- **Number:** 600 a year.
- **Job:** carry a robot joint's torque from its gear to the next link, and hold the output bearing's inner ring.
- **Datum:** output face, z into the joint.
- **Link, at z = 0:** 60 mm bore; twelve M4 screws on a 72 mm circle from 15°, reaching 7.5 mm in, clamped to 4.5 kN each; 4 mm dowel at 36 mm on 0°.
- **Bearing:** 60 x 90 x 13, from z = 9 to 22. A ring nut M54 x 1 clamps it; the nut's spigot enters the bearing down to z = 18.5.
- **Gear cup:** boss at z = 24.5, bore 26, 4 mm thick; ten M6 screws on a 36 mm circle from 0°, reaching 9 mm in, at 16 kN each.
- **Cable tube:** 22 mm, enters from the gear's side to z = 16.5; wires pass through.
- **Room:** a fixed ring of 83 mm bore surrounds the part from z = 5 to 9.
- **Load:** 250 N m when the brake slips.

Four neighbours must share one axis here, so the part is turned, with the bearing journal and the gear's spigot cut in one chucking. Steel C45 gives firm threads for short screws and for the ring nut.

Friction carries the torque. At the link, 12 × 4.5 kN × 0.15 × 36 mm = 292 N m. At the gear, 10 × 16 kN × 0.15 × 18 mm = 432 N m. Both exceed 250 N m, the link's side by only a sixth, so its screws must be tightened with care.

The flange is 82 mm across, which leaves 0.5 mm all round inside the fixed ring. A 66 mm shoulder backs the bearing's inner ring. The journal, 60.015 mm, ends at z = 18 to leave room for the nut's spigot, and a relief groove ends the M54 thread. A 25.99 mm spigot centres the gear cup, and the 22 mm bore centres the cable tube. On the link's side, a pilot of 59.96 mm stands 3 mm proud.

The part in build123d (millimetres):

```python
"""Large output flange."""

import math
from collections import namedtuple
from build123d import *

Screws = namedtuple("Screws", "m length count pcd start")  # a screw circle: thread, length, number, diameter, first angle
Bearing = namedtuple("Bearing", "bore od width")
Disc = namedtuple("Disc", "bore od thickness cone")  # a disc spring, and the height of its cone as fitted
Solenoid = namedtuple("Solenoid", "length width height pin ear_x ear_y")
SnapRing = namedtuple("SnapRing", "shaft groove od thickness")
PITCH = {2: 0.4, 2.5: 0.45, 3: 0.5, 4: 0.7, 5: 0.8, 6: 1, 8: 1.25, 10: 1.5}
LEAD = 0.5
SLIP = 0.04
SEAT = 0.015
GEAR_FIT, BUSH_PLAY = 0.01, 0.08  # on diameter: the pilots that centre a gear, and the cable tube in its bush
DOWEL_GRIP = 0.02
UP = (Align.CENTER, Align.CENTER, Align.MIN)
SHOULDER_OFFSET = 148.4
WRIST_OFFSET = 110.7


class Large:
    """Joints 1 to 3. z runs from the output face toward the cap; the side port looks along -x."""
    name = "Large"
    r, barrel, wall, blend, neck = 60, 76, 5, 66, 6  # outer radius, output face to the port's axis, wall, inner bend, seat of the band
    port = SHOULDER_OFFSET - barrel
    slant, rim_bulge = 13, 0.62  # the cap's parting crosses the axis this far above the port's; the fullness of its outline
    cap_wall, crown_at, crown_tilt, crown_r, crown_bevel, crown_dome = 2.5, (5.5, 50), 12.5, 52, 5.5, 4.5
    cap_m, cap_screws = 3, ((57, 26, 3, 10), (-46, 40, 18, 25))  # down the slant, across, height of the seat, length
    # The drive inside
    roller, roller_z = Bearing(60, 90, 13), 9
    flange_d, flange_shoulder, port_grip, dowel = 82, 66, 8.5, 4
    port_screws = Screws(4, 16, 12, 72, 15)
    ring_d, ring_t, ring_screws = 110, 4, Screws(4, 12, 8, 100, 22.5)
    web_z, web_bore, seat_z = 23, 68, 34
    retainer_m, retainer_pitch, retainer_t, retainer_spigot = 54, 1, 2, 4
    gear_d, gear_w, gear_z, cup_d, cup_z, boss_d, boss_bore, boss_t = 85, 10, 46.5, 63.5, 24.5, 48, 26, 4
    gear_screws, cup_screws = Screws(4, 30, 12, 75, 15), Screws(6, 16, 10, 36, 0)
    mount_d, mount_z, mount_t, mount_m, mount_screw, mount_pcd = 99, 63.5, 4, 3, 10, 93
    tube_d, tube_bore, tube_flange_t = 22, 19, 3
    ball, seal, bush = Bearing(30, 42, 7), Bearing(30, 37, 4), Bearing(22, 25, 8)
    shaft_bore, cam_bore, abutment, press = 24, 28, 33, 0.05
    stator_d, stator_bore, rotor_bore, stack_z, stack, winding, stator_rim, overhang = 76, 56, 44, 72, 26, 4.5, 2, 0
    carrier_d, carrier_end, plate_top, fence_d = 87, 105.5, 109, 72
    keeper_d, keeper_z, keeper_screws = 55, 99, Screws(2.5, 6, 3, 49, 0)
    post_m, post_h, post_pcd, post_stud = 3, 10, 81.5, 10
    post_angles = (40, 98, 262, 320)  # uneven, so that plate and board fit one way only
    brake_d, brake_t, tooth_flank, lining_bore, pressure_t, solenoid = 59, 1.5, 13, 44, 0.8, Solenoid(18, 14, 10, 5, 8, 10)
    hub_t, hub_flats, track, out_track = 1.5, 33, (36, 43), 33
    disc, snap_ring = Disc(35.5, 51.5, 0.6, 0.3), SnapRing(35, 34, 38.4, 0.8)  # 135 N on two linings: each clutch is checked to slip at 2.1 to 2.5 N m
    board_d, board_flat, lead = 88, 38, 2


class Wrist:
    """Joints 4 to 6, laid out like the large ones."""
    name = "Wrist"
    r, barrel, wall, blend, neck = 39, 58, 4, 48, 4
    port = WRIST_OFFSET - barrel
    slant, rim_bulge = -2, 0.73
    cap_wall, crown_at, crown_tilt, crown_r, crown_bevel, crown_dome = 2, (1.5, 37), 11, 36.5, 4, 3.5
    cap_m, cap_screws = 2.5, ((43, 18.5, 3, 8), (-38, 21, 20, 25))
    # The drive inside
    roller, roller_z = Bearing(40, 65, 10), 6
    flange_d, flange_shoulder, port_grip, dowel = 58, 45, 7, 3
    port_screws = Screws(3, 12, 8, 50, 22.5)
    ring_d, ring_t, ring_screws = 74.6, 3, Screws(2.5, 8, 8, 70, 22.5)
    web_z, web_bore, seat_z = 17, 48, 25.5
    retainer_m, retainer_pitch, retainer_t, retainer_spigot = 36, 0.75, 1.5, 3
    gear_d, gear_w, gear_z, cup_d, cup_z, boss_d, boss_bore, boss_t = 60, 6.5, 38, 43.2, 18, 32, 16, 3
    gear_screws, cup_screws = Screws(3, 25, 12, 54, 15), Screws(4, 12, 8, 24, 0)
    mount_d, mount_z, mount_t, mount_m, mount_screw, mount_pcd = 68, 50, 3, 2, 8, 64.2
    tube_d, tube_bore, tube_flange_t = 12, 9.5, 2.5
    ball, seal, bush = Bearing(17, 26, 5), Bearing(17, 23, 3), Bearing(12, 14, 6)
    shaft_bore, cam_bore, abutment, press = 13, 16, 19.5, 0.04
    stator_d, stator_bore, rotor_bore, stack_z, stack, winding, stator_rim, overhang = 50, 35, 26, 56.5, 14, 4, 1.6, 1
    carrier_d, carrier_end, plate_top, fence_d = 60, 77.5, 81, 48
    keeper_d, keeper_z, keeper_screws = 36, 72.5, Screws(2, 6, 3, 32, 0)
    post_m, post_h, post_pcd, post_stud = 2.5, 8, 55, 8
    post_angles = (40, 105, 255, 320)
    brake_d, brake_t, tooth_flank, lining_bore, pressure_t, solenoid = 40, 1, 15, 27, 0.5, Solenoid(16, 12, 8, 4, 5.5, 9)
    hub_t, hub_flats, track, out_track = 1, 19, (25, 31), 22
    disc, snap_ring = Disc(20.4, 31.7, 0.35, 0.2), SnapRing(20, 19.3, 22.6, 0.6)  # 47 N on two linings: each clutch is checked to slip at 0.45 to 0.54 N m
    board_d, board_flat, lead = 61, 27, 1.4


PILOT = 3
LIP = 2
THREAD_RELIEF = 1.5
BOARD_T = 1.6
MOUNT_ANGLES = (32.5, 97.5, -32.5, -97.5)
MOUNT_DOWEL_ANGLE = 65
KEEPER_T = 3
TOOTH_H = 3.5
LINING_T = 0.5
SOLENOID_SINK = 1.5
ENCODER_STEP, ENCODER_SCREW = 0.8, 2  # the output ring's shoulder on the cable tube, and the thread and length of its set screw
BUS_PLUG = (11, 13, 5)
BRAKE_PLUG = (5, 5, 3.4)


def polar(d, angles):
    """The places (x, y) at these angles on a circle."""
    return [(d / 2 * math.cos(math.radians(a)), d / 2 * math.sin(math.radians(a))) for a in angles]


for m in (Large, Wrist):  # the levels that follow from the sizes above
    m.roller_end = m.roller_z + m.roller.width
    m.journal_end = m.roller_end - m.retainer_spigot
    m.tube_flange_z = m.cup_z + m.boss_t
    m.gear_end = m.gear_z + m.gear_w
    m.cam_z = (m.gear_z + 0.3, m.gear_end - 0.3)
    m.mouth = m.ring_d + 0.6
    m.recess = m.gear_screws.pcd + 2 * m.gear_screws.m
    m.back_face = m.port_screws.pcd + m.port_screws.m + 4
    m.carrier_z = m.gear_end + m.gear_screws.m + 0.5
    m.seal_z = m.gear_end + 0.5
    m.tube_seal, m.tube_seal_z = Bearing(m.tube_d - BUSH_PLAY, m.cam_bore, m.seal.width), m.gear_z - m.seal.width
    m.front_ball_z = m.seal_z + m.seal.width + 0.5
    m.stack_end = m.stack_z + m.stack
    m.rotor_z = (m.stack_z - m.overhang, m.stack_end + m.overhang)
    m.lead_z = m.stack_end + m.winding - 1.5
    m.notch_z = m.lead_z - 1.5
    m.rear_ball_z = m.plate_top - LIP - m.ball.width
    m.keeper_end = m.keeper_z + KEEPER_T
    m.keeper_seat = m.keeper_z + 0.2 + m.keeper_screws.length
    m.board_z = m.plate_top + m.post_h
    m.shaft_end = m.board_z - 3.5
    m.encoder_z, m.encoder_screw_z, m.tube_end = m.shaft_end + 0.5, m.board_z - 0.7, m.board_z + 1.2
    m.encoder_hub = m.tube_d - ENCODER_STEP + 2 * ENCODER_SCREW
    m.clutch_d, m.hub_face = m.brake_d - 2 * TOOTH_H, m.shaft_end - m.hub_t
    m.brake_end = m.hub_face - LINING_T
    m.brake_z = m.brake_end - m.brake_t
    m.pressure_z = m.brake_z - LINING_T - m.pressure_t
    m.disc_z = m.pressure_z - m.disc.thickness - m.disc.cone
    m.board_top = m.board_z + BOARD_T
    m.board_bore = m.tube_d + 4
    m.solenoid_x, m.solenoid_z = -m.brake_d / 2 - 1, m.plate_top - SOLENOID_SINK
    m.motor_pads_x = m.brake_d / 2 + 2.8
    m.motor_plug_x = m.motor_pads_x + 2
    m.posts, m.mount_spots, m.mount_dowel = polar(m.post_pcd, m.post_angles), polar(m.mount_pcd, MOUNT_ANGLES), polar(m.mount_pcd, [MOUNT_DOWEL_ANGLE])
    m.gear_dowel = [(-m.gear_screws.pcd / 2, 0)]
    m.ears = [(m.solenoid_x - m.solenoid.ear_x, side * m.solenoid.ear_y) for side in (1, -1)]
    m.port_face = Plane((-m.port, 0, m.barrel), x_dir=(0, 0, 1), z_dir=(-1, 0, 0))
    m.parting = Plane((m.slant / 2, 0, m.barrel + m.slant / 2), x_dir=(1, 0, -1), z_dir=(1, 0, 1))
    m.rim = ((m.r - m.slant / 2) * math.sqrt(2), math.sqrt(m.r ** 2 - max(m.slant, 0) ** 2 / 2))
    m.board_notch = (m.board_z + BOARD_T / 2 - m.barrel + m.cap_screws[1][0] * math.sqrt(2), m.cap_screws[1][1], 2 * m.cap_m + 1.5)
    m.read_head_x = m.out_track / 2 + 1
    m.tube_plug = (0, m.board_bore / 2 + 3 + BUS_PLUG[0] / 2)
    m.port_plug = (6.5 - m.board_d / 2 + BUS_PLUG[0] / 2, -7)
    m.brake_plug = (2 - m.board_d / 2 + BRAKE_PLUG[0] / 2, 4)


def half_section(*corners):
    """Half section of a round piece through corners (diameter, z). A third number chamfers that corner or, if negative, rounds it."""
    with BuildSketch(Plane.XZ) as section:
        with BuildLine():
            Polyline([(c[0] / 2, c[1]) for c in corners], close=True)
        make_face()
        for d, z, size in (c for c in corners if len(c) == 3):
            corner = section.vertices().sort_by_distance((d / 2, z, 0))[0]
            if size > 0:
                chamfer(corner, size)
            else:
                fillet(corner, -size)
    return section.sketch


def spots(screws):
    """The places (x, y) of a screw circle."""
    return polar(screws.pcd, [screws.start + 360 * k / screws.count for k in range(screws.count)])


def holes(places, d, z0, z1, plane=Plane.XY):
    """Cuts holes from z0 to z1 above a plane into the part that is being built."""
    with Locations(plane), Locations([(x, y, min(z0, z1)) for x, y in places]):
        Cylinder(d / 2, abs(z1 - z0), align=UP, mode=Mode.SUBTRACT)


def ring(bore, od, z0, z1, edge=0):
    with BuildPart() as part:
        with BuildSketch(Plane.XY.offset(z0)):
            Circle(od / 2)
            Circle(bore / 2, mode=Mode.SUBTRACT)
        extrude(amount=z1 - z0)
        if edge:
            chamfer(part.edges().filter_by(GeomType.CIRCLE).group_by(SortBy.RADIUS)[-1], edge)
    return part.part


def dowel_spot(m):
    return [(m.port_screws.pcd / 2, 0)]


def thread_depth(m, engaged):
    """Depth of a blind tapped hole in which a screw of size m engages so far."""
    return engaged + math.ceil(8 * PITCH[m]) / 2


def output_flange_section(m):
    """The bearing's journal and the spigot that centres the flexspline are turned in one chucking."""
    pilot, back, spigot, top = m.roller.bore - SLIP, m.roller_z - 0.5, m.boss_bore - GEAR_FIT, m.tube_flange_z - 1
    return half_section((m.tube_d, 1, 1.5), (m.roller.bore - 7, 1, -1), (m.roller.bore - 7, -PILOT, LEAD), (pilot, -PILOT, LEAD), (pilot, 0), (m.flange_d, 0, LEAD),
                        (m.flange_d, back, LEAD), (m.flange_shoulder, back), (m.flange_shoulder, m.roller_z), (m.roller.bore + SEAT, m.roller_z),
                        (m.roller.bore + SEAT, m.journal_end, LEAD), (m.retainer_m, m.journal_end), (m.retainer_m, m.cup_z, LEAD), (spigot, m.cup_z), (spigot, top, 0.3), (m.tube_d, top, 0.3))


def cup_thread(m):
    return thread_depth(m.cup_screws.m, m.cup_screws.length - m.tube_flange_t - m.boss_t)


m = Large

with BuildPart() as part:
    revolve(output_flange_section(m), Axis.Z)
    add(ring(m.retainer_m - THREAD_RELIEF, m.roller.bore, m.journal_end, m.journal_end + THREAD_RELIEF), mode=Mode.SUBTRACT)  # the thread's relief
    holes(spots(m.port_screws), m.port_screws.m, 0, m.roller_z)
    holes(dowel_spot(m), m.dowel - DOWEL_GRIP, 0, m.roller_z)
    holes(spots(m.cup_screws), m.cup_screws.m, m.cup_z - cup_thread(m), m.cup_z)

result = part.part
```
